Inlet of a sealed 1,000 V solar connector; a cable connector clicks onto it. Heights are from the end face of the housing neck that carries it.

- Neck: seat 13.6 mm across, with two keys 1.5 mm wide starting 2 mm down, in the latch plane. The joint is permanent and watertight.
- Standard face: shoulder at 13 mm, nose 8 mm across, 7.5 mm over flats, ending at 35.5 mm; 9.2 mm step, 4.5 mm long, for a 7 x 1.5 mm O-ring.
- Mate: sealing mouth 9.7 mm; two latch channels 7 mm wide, from 5.9 to 7.9 mm off the axis, under bridges 7.5 mm long, with open notches behind.
- Inside: a live sleeve 5.3 mm across, ending at 31.5 mm, which a 4 mm pin enters. No finger may touch it.
- Hold 50 N; release by pressing from outside.
- V-0, -40 to +90 °C.
- 600,000 a year.

The latch must flex and the root must weld, so I use V-0 polycarbonate, injection moulded. The mould opens sideways, square to the latch plane, so its halves form barbs, ring groove and coring pockets with no slide for any of them. A long core, drawn out through the root, makes the bore; a short pin, drawn out forwards, makes the 0.2 mm chamfer at its mouth.

The arms are 6.5 mm wide and 1.2 mm thick at the root. Their barbs sit 7.8 mm from the shoulder and reach 8.4 mm off the axis, a 0.5 mm catch on the bridges. Passing them strains the root by about 1.5%. The barbs' backs are square to hold the pull, and their fronts are ramped.

The groove is 7.4 mm across, which squeezes the ring by 23% in the mate's mouth. It leaves only 0.9 mm of wall over the sleeve's bore, the price of the standard face. The bore narrows to 5.4 mm to centre the sleeve, then to a 4.4 mm entry hole that admits the pin and stops a finger.

The model, in FreeCAD:

```python
"""Plug."""

import FreeCAD as App
import Part
from FreeCAD import Vector
import math

WAYS = 3
PITCH = 21.5
BODY_D = 18.8
NECK_D = 17.2
DRAFT, CORE_DRAFT, EDGE, BREAK, CORNER_R, BLEND_R = 1, 0.5, 0.3, 0.2, 0.6, 1.5
PORTS = [(k - (WAYS - 1) / 2) * PITCH for k in range(WAYS)]
SPAN = PORTS[-1] - PORTS[0]
SPIGOT_D, SPIGOT_L, SPIGOT_BORE, SPIGOT_PLAY, CORED_L = 13.5, 4, 10.8, 0.1, 4.5
KEY_W, KEY_H, KEY_AT, KEY_PLAY = 1.5, 1.5, 2, 0.2
SHEAR = 0.2
SHEAR_L = 1.2
BEAD_H = 0.4
SEAT_D = SPIGOT_D + SPIGOT_PLAY
COLLAR_L, BARREL_D, BARREL_END, BARREL_RUNOUT = 2.5, 13.4, 10.5, 1.5
LAND_D = 16.5  # the welding horn bears on the collar's flat face, which ends here at the cone
POCKET_Y, POCKET_H, POCKET_RIB = 6, 1.7, 2
SHOULDER, PLUG_W, CONE_END, BARREL_TIP_D, PLUG_POCKETS = 13, 10.5, 5.5, 12.4, [(6.5, 11.8)]
NOSE_D, NOSE_L, NOSE_FLATS, NOSE_R, STEP_D, STEP_L = 8, 22.5, 7.5, 0.5, 9.2, 4.5
RING_AT = 2.7
GROOVE_D = 7.4
GROOVE_W = 2
ENTRY_D = 4.4
ENTRY_L, NOSE_BORE, ROOT_BORE = 3.6, 5.4, 5.6
ARM_W, ARM_L, ARM_Y, ARM_T, ARM_WAIST, ARM_TIP = 6.5, 10.5, 7.8, 1.2, 1.1, 0.6
ARM_LEAD = 0.5  # chamfer at the corners of the tip
BARB_AT = 7.8
BARB_H = 0.6
BARB_LAND = 0.6
TIP = SHOULDER + NOSE_L


def rise(length, angle=DRAFT):
    return length * math.tan(math.radians(angle))


def outline(corners):
    """A closed wire through corners (point, blend radius)."""
    bends = []
    for i, (point, radius) in enumerate(corners):
        if not radius:
            bends.append([point])
            continue
        back = (corners[i - 1][0] - point).normalize()
        ahead = (corners[(i + 1) % len(corners)][0] - point).normalize()
        half = back.getAngle(ahead) / 2
        reach = radius / math.tan(half)
        middle = (back + ahead).normalize() * (radius / math.sin(half) - radius)
        bends.append([point + back * reach, point + middle, point + ahead * reach])
    edges = []
    for i, bend in enumerate(bends):
        edges.append(Part.LineSegment(bends[i - 1][-1], bend[0]).toShape())
        if len(bend) == 3:
            edges.append(Part.Arc(*bend).toShape())
    return Part.Wire(edges)


def turned(*corners):
    """A round solid about Z through corners (diameter, z), or (diameter, z, blend radius)."""
    half = [(Vector(0, 0, corners[0][1]), 0)]
    for d, z, *radius in corners:
        half.append((Vector(d / 2, 0, z), radius[0] if radius else 0))
    half.append((Vector(0, 0, corners[-1][1]), 0))
    return Part.Face(outline(half)).revolve(Vector(0, 0, 0), Vector(0, 0, 1), 360)


def gabled(start, end):
    """A bar along Y, whose end falls away by the draft on both sides of the parting."""
    half = BODY_D / 2
    corners = [(-half, start), (half, start), (half, end - rise(half)), (0, end), (-half, end - rise(half)), (-half, start)]
    profile = Part.makePolygon([Vector(x, -SPAN, z) for x, z in corners])
    return Part.Face(profile).extrude(Vector(0, 2 * SPAN, 0))


def cored(width, height, depth, radius=0):
    """A bar up from the origin that widens by the draft of a core."""
    ends = []
    for z in (0, depth):
        grow = rise(z, CORE_DRAFT)
        x, y = width / 2 + grow, height / 2 + grow
        r = radius + grow if radius else 0
        ends.append(outline([(Vector(x, y, z), r), (Vector(-x, y, z), r), (Vector(-x, -y, z), r), (Vector(x, -y, z), r)]))
    return Part.makeLoft(ends, True, True)


def collar():
    """The corners of the spigot, shear step, weld bead and collar."""
    bead_d, step_d, end_d = (SEAT_D + NECK_D) / 2, SEAT_D + 2 * SHEAR, SPIGOT_D - 2 * rise(SPIGOT_L, CORE_DRAFT)
    return [(end_d - 2 * BREAK, -SPIGOT_L), (end_d, BREAK - SPIGOT_L), (SPIGOT_D, -SHEAR_L - BREAK), (step_d, -SHEAR_L), (step_d, 0),
            (bead_d - 2 * BEAD_H, 0), (bead_d, -BEAD_H), (bead_d + 2 * BEAD_H, 0),
            (BODY_D, 0, CORNER_R), (BODY_D, COLLAR_L, EDGE)]


def keys(depth, play=0):
    """Two ribs in the neck that set the angle of the plug; with play, their notches in its spigot."""
    ribs = []
    for y in (-SPIGOT_D / 2, SPIGOT_D / 2):
        rib = cored(KEY_W + play, 2 * KEY_H, depth)
        rib.Placement = App.Placement(Vector(0, y, play - KEY_AT), App.Rotation(Vector(1, 0, 0), 180))
        ribs.append(rib)
    return Part.makeCompound(ribs)


def cored_spigot():
    """The corners of the hollow in the plug's root."""
    return [(SPIGOT_BORE, -SPIGOT_L), (SPIGOT_BORE - 2 * rise(SPIGOT_L + CORED_L), CORED_L, CORNER_R), (NOSE_D, CONE_END, CORNER_R)]


def flat_sided(width):
    """The section of the plug's block: the collar's circle between two flats."""
    radius = BODY_D / 2
    x = width / 2 - CORNER_R
    angle = math.acos(x / (radius - CORNER_R))
    y = (radius - CORNER_R) * math.sin(angle)
    corner = [Vector(width / 2, y, 0),
              Vector(x + CORNER_R * math.cos(angle / 2), y + CORNER_R * math.sin(angle / 2), 0),
              Vector(radius * math.cos(angle), radius * math.sin(angle), 0)]
    edges = []
    for side in (1, -1):
        a, b, c = [p * side for p in corner]
        d, e, f = [Vector(-p.x, p.y, 0) for p in (c, b, a)]
        edges += [Part.Arc(a, b, c), Part.Arc(c, Vector(0, side * radius, 0), d), Part.Arc(d, e, f), Part.LineSegment(f, a * -1)]
    return Part.Face(Part.Wire([edge.toShape() for edge in edges]))


def pockets(spans):
    """Coring in both flat sides of the plug, above and below the bore."""
    cores = []
    for start, end in spans:
        for y in (POCKET_Y, -POCKET_Y):
            core = cored(POCKET_H, end - start, BARREL_D / 2, EDGE)
            # Width along Y, height along Z, depth along X
            core.Placement = App.Placement(Vector(POCKET_RIB / 2, y, (start + end) / 2), App.Rotation(Vector(1, 1, 1), 120))
            cores += [core, core.rotated(Vector(0, 0, 0), Vector(0, 0, 1), 180)]
    return Part.makeCompound(cores)


def plug_bore():
    """The room for a sleeve contact, and the entry hole that keeps a finger off it."""
    return turned(*cored_spigot(), (ROOT_BORE, SHOULDER), (NOSE_BORE, TIP - ENTRY_L),
                  (ENTRY_D, TIP - ENTRY_L), (ENTRY_D, TIP - BREAK), (ENTRY_D + 2 * BREAK, TIP))


def latch_arm():
    """A ramp in front of the barb, a square face behind it, and a tip that narrows to find its channel."""
    root, barb, end, half = SHOULDER - EDGE, SHOULDER + BARB_AT, SHOULDER + ARM_L, ARM_W / 2
    corners = [(ARM_Y + EDGE, root), (ARM_Y, SHOULDER + EDGE), (ARM_Y, barb),
               (ARM_Y + BARB_H, barb), (ARM_Y + BARB_H, barb + BARB_LAND),
               (ARM_Y - BREAK, end), (ARM_Y - BREAK - ARM_TIP, end), (ARM_Y - ARM_WAIST, barb),
               (ARM_Y - ARM_T, SHOULDER + EDGE), (ARM_Y - ARM_T - 2 * EDGE, root)]
    middle = [Vector(0, y, z) for y, z in corners]
    # Both sides are smaller than the middle by the draft
    side = []
    for i, point in enumerate(middle):
        back = (point - middle[i - 1]).normalize()
        ahead = (middle[(i + 1) % len(middle)] - point).normalize()
        inward = Vector(1, 0, 0).cross(back + ahead)
        side.append(point + inward * (2 * rise(half, CORE_DRAFT) / inward.dot(inward)))
    sections = []
    for x, points in ((-half, side), (0, middle), (half, side)):
        sections.append(Part.makePolygon([p + Vector(x, 0, 0) for p in points + points[:1]]))
    arm = Part.makeLoft(sections, True, True)
    lead = Part.Face(Part.makePolygon([Vector(half, -BODY_D, end - 2 * ARM_LEAD), Vector(half, -BODY_D, end),
                                       Vector(half - ARM_LEAD, -BODY_D, end), Vector(half, -BODY_D, end - 2 * ARM_LEAD)]))
    lead = lead.extrude(Vector(0, 2 * BODY_D, 0))
    return arm.cut(lead).cut(lead.mirror(Vector(0, 0, 0), Vector(1, 0, 0)))


groove, step = SHOULDER + RING_AT - GROOVE_W / 2, SHOULDER + STEP_L

flat, flat_end = NOSE_FLATS / 2, NOSE_FLATS / 2 - rise(NOSE_D)
flats = Part.Face(Part.makePolygon([Vector(0, flat, 0), Vector(-NOSE_D, flat_end, 0), Vector(-NOSE_D, -flat_end, 0),
                                    Vector(0, -flat, 0), Vector(NOSE_D, -flat_end, 0), Vector(NOSE_D, flat_end, 0),
                                    Vector(0, flat, 0)])).extrude(Vector(0, 0, 2 * TIP))
nose = turned((NOSE_D, step), (NOSE_D, TIP, NOSE_R)).common(flats)

# Flat-sided block over the collar, cone and barrel
plug = flat_sided(PLUG_W).extrude(Vector(0, 0, step)).common(gabled(COLLAR_L / 2, SHOULDER))
# All round the top, but not the ridge
top = sorted([e for e in plug.Edges if e.CenterOfMass.z > SHOULDER - EDGE], key=lambda e: e.Length)[:-1]
plug = plug.makeFillet(EDGE, top)
plug = plug.fuse(turned(*collar(), (LAND_D, COLLAR_L), (BARREL_D, CONE_END, BLEND_R), (BARREL_TIP_D, BARREL_END, BLEND_R),
                        (STEP_D, BARREL_END + BARREL_RUNOUT))).removeSplitter()
plug = plug.cut(keys(SPIGOT_L, KEY_PLAY))
plug = plug.cut(pockets(PLUG_POCKETS))
# Step with the O-ring's groove
plug = plug.fuse(turned((STEP_D, BARREL_END), (STEP_D, groove), (GROOVE_D, groove, EDGE), (GROOVE_D, groove + GROOVE_W, EDGE),
                        (STEP_D, groove + GROOVE_W), (STEP_D, step, EDGE))).removeSplitter()
plug = plug.fuse(nose)
arm = latch_arm()
plug = plug.multiFuse([arm, arm.rotated(Vector(0, 0, 0), Vector(0, 0, 1), 180)]).removeSplitter()
plug = plug.cut(plug_bore())

result = plug
Part.show(result)
```
